One side of a linear module's body, above its base, is closed by this part, which also carries a sealing strip's edge, a suction port and the customer's switches. From the idle end of the base, the centreline and the underside, it stands on a ledge at z 35 beside a lip whose outer face is at y 26 and top at z 36.5; end pieces with side faces at y 24.5 have M3 threads at x 1 and 547, z 40.5, and their flanges limit its length to x −4 to 553. The carriage fills y 20.5 up to z 54 and y 17 from there to z 60.7, where it spreads out over this part, mounting screw heads on the ledge begin at y 29.7, and the strip, 23.5 mm to each side, lies at z 60 over a 3 x 1.5 mm magnet. A port block centred at x 8.5, z 40.5 has M3 screws at x 1 and 16, switches use M3 square nuts 5.5 x 1.8 mm, and 1,500 covers are needed a year.

Everything except a few holes is the same along the whole length, so this is a 6063 extrusion, cut to 556.4 mm. That leaves 0.3 mm at each end piece.

The wall is 3 mm thick, from y 24.5 to 27.5, and its foot locates on the lip with 0.3 mm of play. A T-slot near the top is 5.8 mm wide inside with a 3.2 mm mouth, so a square nut slides but can't turn. The top edge reaches in to y 18.3. This clears the carriage's neck by 1.3 mm and gives the strip 5.2 mm of overlap. The magnet's groove is 1.7 mm deep, so the magnet stays 0.2 mm below the strip and doesn't rub.

A 4 mm hole passes the suction air. The port block's screw at x 16 has its thread in the wall, where 3 mm gives six turns of M3.

The model, in CadQuery:

```python
"""Port side cover, in its place on the module.

x runs from the idle end of the base, and z up from the underside. The cover is on the side where y is negative,
so the distances given from the centreline have a minus sign here.
"""

import cadquery as cq

STROKE = 400
CLEAR = {3: 3.4, 4: 4.5}
EDGE = 0.5  # edge breaks and lead-ins
BASE_L = STROKE + 144
LEDGE_Z = 35
LIP_Y, LIP_H, LIP_PLAY = 26, 1.5, 0.3  # locates the side covers
COVER_X0, COVER_X1, COVER_Y, TOP_Z = -4, BASE_L + 9, 27.5, 60
COVER_GAP = 0.3  # between each sawn end and its end piece
COVER_L = COVER_X1 - COVER_X0 - 2 * COVER_GAP
COVER_WALL, SLOT_Y, RAIL_T, COVER_WEB, COVER_PLAY = 3, 18.3, 2.9, 1.2, 0.2
TSLOT_Z, TSLOT_MOUTH, TSLOT_W, TSLOT_LIP, TSLOT_DEPTH = 55.2, 3.2, 5.8, 1.1, 3.5  # for M3 square nuts, DIN 562
MAGNET_Y, MAGNET_W, MAGNET_T = 21.1, 3, 1.5
MAGNET_Z = TOP_Z - COVER_PLAY - MAGNET_T
SIDE_SCREW_X = (1, BASE_L + 3)
SIDE_SCREW_Z = 40.5
PORT_SCREWS = 15
PORT_HOLE = 4
PORT_X = SIDE_SCREW_X[0] + PORT_SCREWS / 2


def cover_section():
    wall, foot, step = COVER_Y - COVER_WALL, LIP_Y + LIP_PLAY, LEDGE_Z + LIP_H + COVER_PLAY
    lip, back = COVER_Y - TSLOT_LIP, COVER_Y - TSLOT_DEPTH
    web, under = back - COVER_WEB, TSLOT_Z - TSLOT_W / 2 - COVER_WEB
    tslot = [(COVER_Y, TSLOT_MOUTH / 2), (lip, TSLOT_MOUTH / 2), (lip, TSLOT_W / 2), (back, TSLOT_W / 2)]
    groove = MAGNET_W / 2 + COVER_PLAY
    points = [(foot, LEDGE_Z), (COVER_Y, LEDGE_Z), *((y, TSLOT_Z - z) for y, z in tslot), *((y, TSLOT_Z + z) for y, z in tslot[::-1]),
              (COVER_Y, TOP_Z - EDGE), (COVER_Y - EDGE, TOP_Z),
              (MAGNET_Y + groove, TOP_Z), (MAGNET_Y + groove, MAGNET_Z), (MAGNET_Y - groove, MAGNET_Z), (MAGNET_Y - groove, TOP_Z),
              (SLOT_Y, TOP_Z), (SLOT_Y, TOP_Z - RAIL_T), (web, TOP_Z - RAIL_T), (web, under), (wall, under - (wall - web)), (wall, step), (foot, step)]
    return [(-y, z) for y, z in points]


result = (
    cq.Workplane("YZ", origin=(COVER_X0 + COVER_GAP, 0, 0))
    .polyline(cover_section())
    .close()
    .extrude(COVER_L)
    .copyWorkplane(cq.Workplane("XZ", origin=(0, -COVER_Y, 0)))
    .pushPoints([(x, SIDE_SCREW_Z) for x in SIDE_SCREW_X])
    .circle(CLEAR[3] / 2)
    .cutBlind(-TSLOT_DEPTH)
    .pushPoints([(PORT_X, SIDE_SCREW_Z)])
    .circle(PORT_HOLE / 2)
    .cutBlind(-TSLOT_DEPTH)
    .pushPoints([(PORT_X + PORT_SCREWS / 2, SIDE_SCREW_Z)])
    .circle(3 / 2)
    .cutBlind(-TSLOT_DEPTH)
)
```
